A gimbal's cross beam holds a carbon tube at each end, and the camera hangs between the tubes' front ends. The beam has half of each tube seat; this piece is the other half.

- Tube: 25 outside, 23 inside.
- The beam is 20 thick along the tube. Its half seat stops 0.25 short of the tube's axis.
- M3 threads, 8 deep, lie 18.5 to each side of the tube's axis.
- At assembly the tube slides and turns until the tilt bearings line up; then it is locked. This must be repeatable with a hex key.
- In a hard landing 110 N acts on the tube 224 mm ahead of the seat, about 25 N m.
- The piece is at the outermost edge of a balanced, moving frame: keep it small and light.
- Production: 40 a year.

A tube that must slide and then hold asks for a split clamp, and the cap is its loose half. I mill it from 6061-T6, as long as the beam is thick, so that all 20 mm of the seat works.

25 N m over that length presses with about 1.9 kN near each end. On half the seat, 25 x 10 mm, that averages 7.5 MPa, which a carbon tube stands.

The cap also stops 0.25 short of the axis. That leaves 0.5 between the halves, and the screws close on the tube. Each pulls about 1 kN, which puts 20 MPa of plain tension on the crown of 2.5 x 20 mm. But it pulls 4.75 mm outside the middle of that wall, and these 4.75 N m bend the crown with up to 230 MPa more. 6061-T6 yields at about 275 MPa, which leaves only a tenth in hand, and at the same torque a screw's pull can be a quarter higher: that makes about 310 MPa, and the cap yields. So the material must change to 7075-T6, which yields at about 500 MPa and adds no size and hardly any weight. The screws still get 0.6 N m and no more.

Two ears, 5.75 high and 45 across, carry the screws. The fillets where they meet the crown have a radius of 3.25 and end just where the M3 heads begin, so the screws can sit close to the tube.

CAD program (build123d, mm):

```python
"""Beam cap."""

from build123d import *

DOWN = (Align.CENTER, Align.CENTER, Align.MAX)
CUT = Mode.SUBTRACT
CLEAR = {2.5: 2.9, 3: 3.4, 4: 4.5, 5: 5.5}
PINCH = 0.25  # each half of a tube clamp stops this short of the tube's axis; 0.6 N m on its M3 screws grips without crushing
BEAM_T = 20
SIDE_D = 25
BEAM_CAP_W = 45
BEAM_CAP_H = 15
BEAM_CAP_EAR = 6
BEAM_CAP_BOLT = 18.5


def hole(d, depth):
    """A hole from each current location, against its z."""
    Cylinder(d / 2, depth, align=DOWN, mode=CUT)


def facing(at, way):
    return Plane(at, z_dir=way).location


with BuildPart() as part:
    with BuildSketch() as side:
        Circle(BEAM_CAP_H)
        Rectangle(BEAM_CAP_W, 2 * BEAM_CAP_EAR)
        fillet(side.vertices().filter_by_position(Axis.X, -BEAM_CAP_H, BEAM_CAP_H), 3.25)
        Circle(SIDE_D / 2, mode=CUT)
        with Locations((0, PINCH)):
            Rectangle(2 * BEAM_CAP_W, BEAM_CAP_W, align=(Align.CENTER, Align.MAX), mode=CUT)
    extrude(amount=BEAM_T / 2, both=True)
    with Locations(*[facing((x, BEAM_CAP_EAR, 0), (0, 1, 0)) for x in (-BEAM_CAP_BOLT, BEAM_CAP_BOLT)]):
        hole(CLEAR[3], BEAM_CAP_EAR)

result = part.part
```
